A servo motor's stator has twelve teeth at 30°, and each end of each tooth needs a piece that carries and insulates the coil's end turns. That makes 144,000 a year, one shape for both ends.

Measure from the stator axis along the tooth, and in height from the core's end face. The tooth is 10 mm wide; the coil lies between 41 and 53 mm. A hole of 2.1 mm at 54 mm is there for location. Slot liners of 0.25 mm film cover the tooth's sides and stand 2 mm out of the core; they must not creep out. The coil is 1.6 mm wire, six turns below and five above, at 1.95 mm pitch. The winding needle, 3.6 mm wide, passes between neighbours.

The stator bore is 40 mm in radius and must stay clear. At the front, a shield's spigot leaves a radius of 56.2 mm. At the rear, a copper ring rests on the pieces at 13.7 mm. The winding reaches 135 °C and is varnished.

Heat, thin walls and the number needed point to injection moulding in PPS-GF40.

The end turns bend over a half-round saddle of 5.25 mm radius, which matches the tooth plus its liners, so the wire meets no step. The saddle stands on a plinth 2.2 mm high and 9.96 mm wide. Its eaves overhang the plinth by 0.27 mm on each side and close over the liners' ends, which stop 0.2 mm below.

Two cheeks 12 mm apart hold six turns, which take 11.35 mm. The inner one is 1 mm thick and 9 mm over the plinth, level with the two layers. The outer one is 2 mm thick and 11.5 mm over it, which brings its top to 13.7 mm for the copper ring. Both are 16.4 mm wide, leaving about 4.9 mm between neighbours at the bore for the needle.

The saddle is hollow, with a 1.3 mm roof, to avoid sink marks. A tapered peg 2 mm long locates the piece in the core.

The part in build123d (millimetres):

```python
"""Tooth insulator. Lies on the end of a tooth that points along x: a hollow saddle for the end turns between two cheeks. The saddle's eaves keep the liners in."""

from build123d import *

TOOTH_W = 10
SHOE_U = 41
YOKE_U = 53
PEG_U = 54
PEG_D = 2
PEG_L = 2
LINER_T = 0.25
LINER_PLAY = 0.02
PLINTH_H = 2.2
CHEEK_W, INNER_CHEEK, OUTER_CHEEK, SADDLE_WALL = 16.4, (1, 9), (2, 11.5), 1.3  # thickness, and height over the plinth
LOW = (Align.CENTER, Align.CENTER, Align.MIN)


def flipped(x, y, z):
    return Location((x, y, z), (180, 0, 0))


def saddle(r, foot):
    """The section of the insulator or of its hollow: a half round on a plinth of half width foot."""
    with BuildSketch() as half_round:
        with Locations((0, PLINTH_H)):
            Circle(r)
            Rectangle(2 * r, r, align=(Align.CENTER, Align.MAX), mode=Mode.SUBTRACT)
            Rectangle(2 * foot, PLINTH_H, align=(Align.CENTER, Align.MAX))
    return half_round.sketch


saddle_r, middle = TOOTH_W / 2 + LINER_T, Plane.YZ.offset((SHOE_U + YOKE_U) / 2)
with BuildPart() as insulator:
    extrude(middle * saddle(saddle_r, TOOTH_W / 2 - LINER_PLAY), amount=(YOKE_U - SHOE_U + 1) / 2, both=True)
    for u, (thick, high) in ((SHOE_U - INNER_CHEEK[0], INNER_CHEEK), (YOKE_U, OUTER_CHEEK)):
        with BuildSketch(Plane.XY.offset(PLINTH_H)) as cheek:
            with Locations((u, 0)):
                Rectangle(thick, CHEEK_W, align=(Align.MIN, Align.CENTER))
        extrude(amount=high, taper=0.75)
        extrude(cheek.sketch, amount=-PLINTH_H)
    extrude(middle * saddle(saddle_r - SADDLE_WALL, saddle_r - SADDLE_WALL), amount=(YOKE_U - SHOE_U - 1) / 2, both=True, mode=Mode.SUBTRACT)
    draft([f for f in insulator.faces().filter_by(Axis.X) if SHOE_U + 0.1 < f.center().X < YOKE_U - 0.1], Plane.XY, -2)
    with Locations(flipped(PEG_U, 0, 0)):
        Cone(PEG_D / 2 - 0.02, PEG_D / 2 - 0.1, PEG_L, align=LOW)

result = insulator.part
```
